- Closes the low part of a guard wall where a soldering bed's tail passes out.
- Datum: middle of the bed across the wall; top of the deck.
- Posts: 40 mm wide, centred at -330 and +430. Rail: 40 mm high, centred at +268. All have a middle slot for M5 nuts, and outer faces flush with the 12 mm deck's edge.
- Bed tail: ±228 mm wide, with screw heads 5 mm proud; from +126 up to the belt at +188. Thin strings lie on the belt.
- Where they pass the wall, both bed sides are notched from +161 up; the belt is ±200 wide. Outside, a screwed pan and lid, ±230 mm wide, box the tail in, and end 3 mm from the posts' outer faces.
- Two ties on the deck at ±260: 36 wide, 4 high.
- A motor cable at +320, height 40, in a grommet for a 12 mm hole.
- No finger may pass beside the bed.
- Indoors; 20 a year.

A flat sheet screwed to the outside of posts and rail is enough, because all three faces lie flush with the deck's edge. I use 2 mm DC01, laser-cut and powder coated; there is nothing to bend.

It measures 790 x 295 mm. It laps the posts and rail by 35 mm, and its foot runs down over the full edge of the deck, so no gap stays there. Six M5 screws hold it: four in the posts and two in the rail.

The bed's opening is 468 x 69 mm. That leaves 1 mm beside the screw heads, 4 mm under the bed and 3 mm over the belt, where strings pass but fingers don't. Beside the plain bed sides it leaves 6 mm, and at each notch a hole of 34 x 30 mm beside the belt, which does let fingers in. The pan and lid shut that hole from outside, so the bed must not run without them. They end 1 mm short of the sheet, and at each side of them a slit of 4 mm stays in the opening, too narrow for a finger. Two notches 40 mm wide clear the ties by 2 mm at each side and above. The cable has its own 12 mm hole.

The model, in CadQuery:

```python
"""Exit panel. x runs along the wall, y up, and z inward from the outer face. The brief's datum lies at x 1150, y 712."""

import cadquery as cq

CLEARANCE = {3: 3.4, 4: 4.5, 5: 5.5, 6: 6.6, 8: 9}
HEADS = {
    "Cap": {3: (5.5, 3), 4: (7, 4), 5: (8.5, 5), 6: (10, 6), 8: (13, 8)},
}


def grid(xs, ys):
    return [(x, y) for x in xs for y in ys]


def both(half, middle=0):
    return middle - half, middle + half


DEPTH = 1600
BASE_TOP = 700
DECK_T = 12
DECK = BASE_TOP + DECK_T
PROFILE = 40
HALF = PROFILE / 2
POSTS_Y = (HALF, DEPTH - HALF)
LEFT_POST_Y = 820  # leaves room to draw a heater out of the bed's side
EXIT_BAY = (LEFT_POST_Y + HALF, DEPTH - PROFILE)
EXIT_RAIL_Z, COVER_T, EXIT_LAP, ROLLER_LEAD = 980, 2, 35, (1470, DECK + 40)
EXIT_PANEL_SCREWS = (grid((LEFT_POST_Y, POSTS_Y[1]), (DECK + PROFILE, EXIT_RAIL_Z - PROFILE))
                     + grid(both(300, sum(EXIT_BAY) / 2), [EXIT_RAIL_Z]))
LINE_Y = 1150
WORK_Z = 900  # the belt's top
OUTRIGGERS_Y = both(260, LINE_Y)
TIE_T = 4
DRUM_L = 392
SPACER_L = 17
SIDE_IN = DRUM_L / 2 + SPACER_L
SIDE_T = 15
SIDE_LOW = -62
SIDE_OUT = SIDE_IN + SIDE_T
NIP_GAP = 4
STRING_GAP = 3


def rounded_plate(width, height, radius, *centres):
    """A plate with rounded corners at each centre, as thick as the panel."""
    return (
        cq.Workplane("XY")
        .pushPoints(centres)
        .rect(width, height)
        .extrude(COVER_T)
        .edges("|Z")
        .fillet(radius)
    )


def make_exit_panel():  # its foot bears on the deck's edge
    low, high = WORK_Z + SIDE_LOW - NIP_GAP, WORK_Z + STRING_GAP
    width = EXIT_BAY[1] - EXIT_BAY[0] + 2 * EXIT_LAP
    height = EXIT_RAIL_Z - HALF + EXIT_LAP - BASE_TOP
    panel = rounded_plate(width, height, 3, (sum(EXIT_BAY) / 2, BASE_TOP + height / 2))

    # passes over the screw heads on the bed's sides
    window = rounded_plate(2 * (SIDE_OUT + HEADS["Cap"][5][1] + 1), high - low, 3, (LINE_Y, (low + high) / 2))
    # for the table's ties
    notches = rounded_plate(PROFILE, 2 * (DECK_T + TIE_T + 2), 2, *[(y, BASE_TOP) for y in OUTRIGGERS_Y])
    lead = cq.Workplane("XY").pushPoints([ROLLER_LEAD]).circle(6).extrude(COVER_T)
    screw_holes = cq.Workplane("XY").pushPoints(EXIT_PANEL_SCREWS).circle(CLEARANCE[5] / 2).extrude(COVER_T)

    return panel.cut(window).cut(notches).cut(lead).cut(screw_holes)


result = make_exit_panel()
```
